Two 4.5 mm cables hang in loops beside a robot's turning gripper, and their fixed ends must be held by a small cable tie, side by side, so that they don't swing into the tool. From the gripper's turning axis, on the upper face of the 16 mm thick plate above it, with x to the right, y to the rear and z up, the cables' middle must lie at (46, 22, -28) and point to the rear, 15° downward and 15° toward the axis. The plate's right side, at x 25, offers M3 threads at y 10, z -4 and -11, and below the plate the gripper sweeps a radius of 24 mm. The cables' own pull is the only load, and 50 holders are needed a year.

The cables' direction is tilted two ways against the plate, which is awkward to bend or mill but free in a print. So the holder is sintered from black PA12 in one piece.

A foot 15 x 25 mm and 4 mm thick lies against the plate's side, with two 3.6 mm holes for M3 screws. It reaches 9.5 mm below the plate, where the arm starts. At x 25 it stays outside the gripper's 24 mm sweep.

The arm, 10 x 4 mm in section, runs out to the cables and already has their tilt. It ends in a tongue 8 mm wide and 2.5 mm thick that lies on top of the cables. The tongue stands 8 mm clear of the arm, so a tie can go round tongue and cables together. Its width nearly matches the two cables, which total 9 mm, so the tie holds them flat beside each other and pointing the right way.

CAD program (FreeCAD, mm):

```python
"""Loop holder. On the roll plate's side; the cables of roll and gripper are tied under its tongue."""

import FreeCAD as App
import Part
from FreeCAD import Vector


class Sizes:
    """A named set of sizes."""

    def __init__(self, y, t, h, spot, turn, arm, arm_w):
        self.y = y
        self.t = t
        self.h = h
        self.spot = spot
        self.turn = turn
        self.arm = arm
        self.arm_w = arm_w


CLEARANCE = {2: 2.2, 2.5: 2.9, 3: 3.4, 4: 4.5, 5: 5.5, 6: 6.6}
EDGE = 0.5  # the plate's chamfer; the foot's top lies so far below the plate's upper face
WRIST_W = 50
BRACKET_W = 15
BRACKET_R = 2
BRACKET_HOLES = (9, 16)
ROLL_BRACKET_RISE = 5
WRIST_CABLE = 4.5
LOOP_DIP = 15
TAB_W = 8
TAB_T = 2.5
TAB_TIP = 8
HOLDER = Sizes(y=10, t=4, h=25, spot=(46, 22, -28), turn=15, arm=22, arm_w=10)


def sink(d, depth, lead=0.0):
    """A flat-bottomed bore, with a lead-in."""
    bore = Part.makeCylinder(d / 2, depth, Vector(0, 0, -depth))
    if lead:
        bore = bore.fuse(Part.makeCone(d / 2, d / 2 + lead, lead, Vector(0, 0, -lead)))
    return bore


def roll_bracket_place(y):
    return App.Placement(Vector(WRIST_W / 2, y, ROLL_BRACKET_RISE), App.Rotation(Vector(0, 1, 0), 90))


HOLDER_HOLES = [
    roll_bracket_place(HOLDER.y) * App.Placement(Vector(hole, 0, 0), App.Rotation())
    for hole in BRACKET_HOLES
]
HOLDER_PLACE = App.Placement(
    Vector(*HOLDER.spot),
    App.Rotation(Vector(0, 0, 1), HOLDER.turn) * App.Rotation(Vector(1, 0, 0), -90 - LOOP_DIP),
)

h = HOLDER
foot = Part.makeBox(h.t, BRACKET_W, h.h, Vector(WRIST_W / 2, h.y - BRACKET_W / 2, -h.h - EDGE))
foot = foot.makeFillet(BRACKET_R, [e for e in foot.Edges if abs(e.Length - h.t) < 1e-6])

tongue = Part.makeBox(
    TAB_W, TAB_T, TAB_TIP + h.arm_w,
    Vector(-TAB_W / 2, -WRIST_CABLE / 2 - TAB_T, -TAB_TIP / 2 - h.arm_w),
)
tip_edges = [
    e for e in tongue.Edges
    if abs(e.CenterOfMass.z - TAB_TIP / 2) < 1e-6 and abs(e.Length - TAB_T) < 1e-6
]
tongue = tongue.makeFillet(BRACKET_R, tip_edges)

arm = Part.makeBox(
    h.arm + TAB_W / 2, h.t, h.arm_w,
    Vector(-h.arm, -WRIST_CABLE / 2 - h.t, -TAB_TIP / 2 - h.arm_w),
)
arm = arm.fuse(tongue).removeSplitter().transformed(HOLDER_PLACE.toMatrix())

holder = foot.fuse(arm).removeSplitter()
for hole in HOLDER_HOLES:
    place = hole * App.Placement(Vector(0, 0, h.t), App.Rotation())
    holder = holder.cut(sink(CLEARANCE[3] + 0.2, h.t).transformed(place.toMatrix()))

result = holder
Part.show(result)
```
